A survey boat carries two battery packs of 6.5 kg, each 230 mm long, standing between two plywood bulkheads. Design what holds one pack down if the boat is rolled over or dropped: allow 3 g, or 190 N upwards.

Datum is the pack's top face and the forward face of the front bulkhead. That bulkhead is open at the height of the pack's top, and has an M6 thread 145.5 mm below it. The rear bulkhead begins 260 mm aft and is 10 mm thick. It has a slot 38 mm wide that reaches from 4 mm below the pack's top to 4 mm above. Thread and slot are in line, 45 mm from the side of the pack that faces the other one. The pack is 150 mm wide, and its foot stands on a foam mat in a shallow pan.

The technician reaches only the front, through a hatch, and has no tools there. The air is damp. We build 60 a year.

Only the front can be reached, so the far end has to hook in blind. One folded strip does it: pushed aft over the pack, its nose enters the slot, and a thumb screw through a 6.6 mm hole holds the front leg.

It is aluminium 5052, 30 mm wide and 4 mm thick, laser-cut, bent once and anodised. On the pack's top the 4 mm fill the slot's upper half, so the nose bears on the slot's upper edge as soon as the pack lifts. It reaches 4 mm past the rear bulkhead, and its corners are cut off by 4 mm to find the slot.

The strap lies 30 mm off the pack's middle, so a lifting pack tips about the foot of its inner side, and the strap takes up to 190 × 75 / 45 = 317 N. As a simple beam over 260 mm, 317 N spread along the pack's 230 mm gives 158.5 × (130 - 57.5) = 11.5 N m. In a 30 × 4 section that is 144 MPa, under the alloy's yield of about 190 MPa. The leg runs 12 mm past the screw.

The model, in CadQuery:

```python
"""Battery strap. Slid aft over a pack until its nose is in the aft bulkhead, and screwed to the fore one by hand"""

import cadquery as cq

CLEAR = {3: 3.4, 4: 4.5, 5: 5.5, 6: 6.6, 8: 9, 12: 12.5, 16: 16.5, 20: 20.5}

PLY, BULKHEAD_Y = 10, (770, 1030)
STRINGER_Z = 112
PACK = (150, 230, 130)
PAN_T, MAT_T, MAT_SQUEEZE = 2, 8, 0.5
PACK_Z = STRINGER_Z + PAN_T + MAT_T - MAT_SQUEEZE
STRAP_W = 30
STRAP_T = 4
STRAP_BEND = 5
STRAP_SCREW_Z = 106
STRAP_Z = PACK_Z + PACK[2]

screw = STRAP_SCREW_Z - STRAP_Z
nose = BULKHEAD_Y[1] + PLY + 4 - BULKHEAD_Y[0]

result = (
    cq.Workplane("YZ")
    .moveTo(0, screw - 12)
    .lineTo(0, -STRAP_BEND)
    .tangentArcPoint((STRAP_BEND, 0), relative=False)
    .lineTo(nose, 0)
    .lineTo(nose, STRAP_T)
    .lineTo(STRAP_BEND, STRAP_T)
    .tangentArcPoint((-STRAP_T, -STRAP_BEND), relative=False)
    .lineTo(-STRAP_T, screw - 12)
    .close()
    .extrude(STRAP_W / 2, both=True)
    .faces(">Y")
    .edges("|Z")
    .chamfer(4)
    .copyWorkplane(cq.Workplane("XZ", origin=(0, -STRAP_T, screw)))
    .hole(CLEAR[6], STRAP_T)
)
```
